A delivery robot shines a soft light down from its canopy, so that people notice it. This part closes the slit that the light passes through.

- Slit: 70 × 10 mm with rounded corners, in a flat ABS floor 3 mm thick.
- A row of LEDs sits above it. The single points should blend into one band.
- It goes in from above. Between floor and circuit board there is 10.5 mm, of which 5 mm may be used.
- The slit is wiped from below with a damp cloth, and no water may reach the board.
- No screws: there is no room for heads or bosses.
- 300 a year.

Blending LED points calls for a milky pane, and acrylic comes in such sheet and cuts cleanly by laser. The pane is 2 mm thick, well within the 5 mm available, and stiff enough over a slit only 10 mm wide.

Without screws, the pane has to be stuck down, so it needs a border. At 84 × 22 mm it overlaps the slit by 7 mm at each end and 6 mm along each side. Adhesive tape on this border holds the pane and closes the slit all round against a damp cloth.

The pane lies on the inside of the floor. A cloth that presses from below reaches it only through the slit. Corners of 4 mm radius give the tape no sharp tip to peel from. It is a flat blank that needs no tool.

CAD program (CadQuery, mm):

```python
"""Light diffuser."""

import cadquery as cq

LINER = 2
SLIT_LENGTH = 70
SLIT_WIDTH = 10

t = LINER

result = (
    cq.Workplane("XY")
    .rect(SLIT_LENGTH + 14, SLIT_WIDTH + 12)
    .extrude(-t)
    .edges("|Z")
    .fillet(4)
)
```
